This body hangs a rubber suction cup from a robot's tool plate and houses the joint for a 6 mm vacuum tube, in damp workshop air, 50,000 a year. Heights run from the face that meets the cup: a hollow M6 screw enters there 9 mm deep; the plate, 2 to 6 mm thick with a 14.5 mm hole, is clamped between two M14 x 1 nuts 4 mm thick and needs 3 mm of height setting; the tube ends at 12 mm; its seal needs a 9 mm bore from 14.1 to 16.4 mm; a 10 mm ring is pressed in from there to 19.4 mm; and a 10.5 mm guide is pressed in above 20.4 mm, its 11.2 mm collar seating at 25.3 mm. Between the two a toothed gripping ring, 10.4 mm across and 0.12 mm thick, floats by 0.9 mm in the body's 10.5 mm bore; a release sleeve that slides in the guide opens its teeth, and the sleeve's outer face stands at 31 mm. The cup pulls with 19 N and the tube with 50 N, air needs a 2.5 mm path, and a spanner must hold the body while the cup is changed.

The nuts, the thickest plate and the setting need 4 + 6 + 3 + 4 = 17 mm of thread. The barrel is 19.5 mm long, of which 18.5 mm can be threaded, above a hexagon 6.5 mm long; 26 mm in all.

I turn it from free-cutting brass and plate it with nickel. A 14 mm hexagon bar just holds the M14 barrel and brings the spanner flats with it, so nothing is milled.

The port steps down from the open end: 11.5 mm for the collar, then 10.5, 10, 9 and 6.2 mm for the tube. Each bore is smaller than the last, so all are cut from one end and the pieces drop in in order. Short cones lead each piece in, and a 30 degree cone guides a tilted tube to its socket. At the 10.5 mm seat about 1.1 mm of wall is left under the thread's root. The M6 tapping hole, 5 mm, runs through as the air passage and leaves a step for the tube to stop on.

The part in build123d (millimetres):

```python
"""Holder."""

from math import radians, tan
from build123d import *

TUBE_D = 6  # pneumatic tube 6 x 4, ISO 14743
BREAK = 0.2  # broken edges
LEAD_IN = 0.3
FUNNEL_ANGLE = 30  # the cone that leads a tilted tube to its socket, from the axis
CUP_H = 14.5
SCREW_D = 6
SCREW_PITCH = 1
SCREW_L = 9
THREAD_D = 14
HEX_AF, HEX_L = 14, 6.5  # spanner size, DIN 475
HEX_FACE_D, HEX_CHAMFER = 13.6, 30
HOLDER_L, THREAD_CHAMFER = 26, 0.7
MOUTH_D, MOUTH_DEPTH = 12.1, 0.4
COUNTERBORE_D = 11.5  # the guide's collar stops on its floor
SEAT_D = 10.5  # H7, for the guide ring; it also centres the gripping ring
BACK_SEAT_D = 10  # H7, for the back ring
SEAL_BORE, SEAL_ROOM = 9, 2.3
SOCKET_D, TUBE_DEPTH = TUBE_D + 0.2, 19  # tube stop below the sleeve's face
SOCKET_MOUTH_D = 7
TAP_DRILL_D = SCREW_D - SCREW_PITCH  # runs through as the air passage
TAP_DEPTH = SCREW_L + 1.5 * SCREW_PITCH
GUIDE_BODY_L, GUIDE_L = 4.9, 7.4
GUIDE_PROUD = 1.8
STRIP_T = 0.12
FLOAT = 0.9  # from the guide to the back ring: the ring follows the sleeve, and its rim has room to roll
FLANGE_H = 1.4
FLANGE_CROWN = 0.3
SPREAD = 0.6  # travel that opens the teeth to 6.4; the rolling rim is strained 0.57 %
STROKE = FLOAT + SPREAD
BACK_RING_H = 3
HOLDER_END = CUP_H + HOLDER_L
GUIDE_END = HOLDER_END + GUIDE_PROUD
GUIDE_AT = GUIDE_END - GUIDE_L
LENGTH = GUIDE_END + STROKE + FLANGE_H + FLANGE_CROWN
GRIP_AT = GUIDE_AT
BACK_RING_AT = GRIP_AT - STRIP_T - FLOAT - BACK_RING_H
SEAL_AT = BACK_RING_AT - SEAL_ROOM
TUBE_STOP_AT = LENGTH - TUBE_DEPTH
FUNNEL = radians(FUNNEL_ANGLE)
SOCKET_LEAD_L = (SOCKET_MOUTH_D - SOCKET_D) / 2 / tan(FUNNEL)


def section(corners):
    """A half section in the XZ plane from corners (diameter, height) or (diameter, height, fillet radius)."""
    with BuildSketch(Plane.XZ) as sketch:
        Polygon(*[(d / 2, z) for d, z, *_ in corners], align=None)
        for d, z, radius in (corner for corner in corners if len(corner) == 3):
            fillet(sketch.vertices().sort_by_distance((d / 2, z, 0))[0], radius)
    return sketch.sketch


def corner_chamfer(face_d, z, angle, way):
    """The half section that turns the corners off a hexagon, from a face at height z; way points into the metal."""
    outer_d = 1.25 * face_d
    return section([(face_d, z), (outer_d, z), (outer_d, z + way * (outer_d - face_d) / 2 * tan(radians(angle)))])


PORT_STEPS = [  # mouth, length of lead-in, diameter and floor of each bore, from the port inward
    (MOUTH_D, MOUTH_DEPTH, COUNTERBORE_D, GUIDE_AT + GUIDE_BODY_L - CUP_H),
    (SEAT_D + LEAD_IN, MOUTH_DEPTH, SEAT_D, BACK_RING_AT + BACK_RING_H - BREAK - CUP_H),
    (SEAT_D, MOUTH_DEPTH, BACK_SEAT_D, BACK_RING_AT - CUP_H),
    (SEAL_BORE + LEAD_IN, MOUTH_DEPTH, SEAL_BORE, SEAL_AT - CUP_H),
    (SOCKET_MOUTH_D, SOCKET_LEAD_L, SOCKET_D, TUBE_STOP_AT - CUP_H),
]


def port_profile():
    """The corners of the stepped port, each bore with its lead-in."""
    corners, top = [], HOLDER_L
    for mouth_d, lead_l, d, floor in PORT_STEPS:
        corners += [(mouth_d, top), (d, top - lead_l), (d, floor)]
        top = floor
    return list(dict.fromkeys(corners))


with BuildPart() as holder:
    # Hexagon and barrel
    with BuildSketch():
        RegularPolygon(HEX_AF / 2, 6, major_radius=False)
    extrude(amount=HEX_L)
    revolve(corner_chamfer(HEX_FACE_D, 0, HEX_CHAMFER, 1), Axis.Z, mode=Mode.SUBTRACT)
    revolve(corner_chamfer(THREAD_D, HEX_L, 45, -1), Axis.Z, mode=Mode.SUBTRACT)
    with BuildSketch(Plane.XY.offset(HEX_L)):
        Circle(THREAD_D / 2)
    extrude(amount=HOLDER_L - HEX_L)
    chamfer(holder.edges().sort_by(Axis.Z)[-1], THREAD_CHAMFER)
    # Push-in port and air passage
    revolve(section([(0, HOLDER_L), *port_profile(), (0, TUBE_STOP_AT - CUP_H)]), Axis.Z, mode=Mode.SUBTRACT)
    Hole(TAP_DRILL_D / 2)
    # Rounded rim of the port
    fillet(holder.edges().group_by(Axis.Z)[-1], BREAK)
    # Tapped hole for the cup screw
    with Locations(Rot(180, 0, 0)):
        CounterSinkHole(SCREW_D / 2, SCREW_D / 2 + BREAK, TAP_DEPTH, 90)

result = holder.part
```
